A tracked carrier's hull has walls too thin to thread, and fourteen places on each machine (560 a year) need a strong M10 thread behind them. Ten sit in the corner beside a hull beam, level with its underside, with the thread's axis 20 mm from the beam's wall, and take M10 × 16 screws through a 3 mm cover; four sit behind the 6.35 mm nose plate and take M10 × 25 screws through 12.7 mm of plate in all, each pulled with about 2.2 kN when the machine drives its nose against a post. The inside can't be reached once the hull is closed, mud and water get in, and there is room for a piece 60 mm square.

One piece should serve both places, since the thread is the same and only the screws differ. A 12.7 mm thick block suits both: the short screw fills its whole thread and the long one reaches 12.3 mm into it, each more than one diameter.

I make it 40 mm square with the hole in the middle. Its edge then touches the beam's wall when the thread is 20 mm away, and any of its four sides can be the one that is welded. About 15 mm of steel stays between thread and weld.

S235 plate welds to the hull without preheating and is laser cut in nests. The thread is tapped after welding, so heat can't distort it, and masked when the hull is powder coated. The corners have 4 mm radii. A pull of 2.2 kN is small for an M10 thread of this length.

The model, in CadQuery:

```python
"""Screw lug."""

import cadquery as cq

THICK = 12.7
LUG = 40  # tapped lugs behind thin walls
r = 4
d = 10

result = (
    cq.Workplane("XY")
    .rect(LUG, LUG)
    .extrude(THICK)
    .edges("|Z")
    .fillet(r)
    .cut(cq.Workplane("XY").circle(d / 2).extrude(THICK))
)
```
